This piece seals a filter holder's stem into a steel cup under 85 kPa of vacuum, and carries the holder upright. The cup's rim is the datum: its bore is 38.5 mm there and narrows by 0.32 mm per millimetre for 23 mm. The stem comes down through the middle; it is 15.5 mm across just under a 16.8 mm shoulder, which must rest on this piece, and 14.9 mm at its tip, 29 mm lower, which must hang free to drip. Vacuum pulls inwards with about 100 N, yet a hand must be able to draw the piece out by at least 5 mm of exposed edge. It touches water and ethanol, is steamed at 121 °C, and 4,500 are made a year.

Steam and ethanol suit EPDM, and a solid tapered ring is a simple compression moulding.

The outside has the cup's own taper, from 33 mm at the foot to 41 mm at the top over 25 mm, so it seals along its length. It wedges 18 mm deep, where its diameter is 38.8 mm against the cup's 38.5. That leaves 7 mm above the rim to grip, and 5 mm of taper below the foot for the vacuum to draw it tighter.

The bore is a straight 15 mm. The stem just fills it at the foot and is 0.5 mm larger at the top, so the grip builds up as the shoulder comes down. The stem's last 4 mm stick out below and drip clear of the rubber.

The outer edge is rounded by 0.8 mm at the foot and 0.5 mm at the top. The mould parts just under the top face, so flash stays off the sealing side.

CAD program (OpenSCAD, mm):

```openscad
// Stopper, upright, with its foot at z = 0; the cup's rim comes at z = 18.

$fn = 96;

STOPPER_TOP = 41;
STOPPER_FOOT = 33;
STOPPER_H = 25;
STOPPER_BORE = 15;

ARC_STEPS = 16;

function xy(p) = [p[0], p[1]];
function unit(v) = v / norm(v);

// The arc that rounds corner p between its neighbours a and b, counterclockwise.
function arc(a, p, b, radius) =
    let (
        u = unit(a - p),
        v = unit(b - p),
        half = acos(u * v) / 2,
        centre = p + unit(u + v) * radius / sin(half),
        from = p + u * radius / tan(half) - centre,
        start = atan2(from[1], from[0]),
        sweep = 180 - 2 * half
    )
    [for (i = [0 : ARC_STEPS])
        let (t = start + sweep * i / ARC_STEPS)
        centre + radius * [cos(t), sin(t)]];

// A closed convex outline through the corners; a third number rounds a corner.
module outline(points) {
    n = len(points);
    polygon([
        for (i = [0 : n - 1])
            let (p = points[i])
            each len(p) == 3
                ? arc(xy(points[(i + n - 1) % n]), xy(p), xy(points[(i + 1) % n]), p[2])
                : [p]
    ]);
}

rotate_extrude()
    outline([
        [STOPPER_BORE / 2, 0],
        [STOPPER_FOOT / 2, 0, 0.8],
        [STOPPER_TOP / 2, STOPPER_H, 0.5],
        [STOPPER_BORE / 2, STOPPER_H, 0.5]
    ]);
```
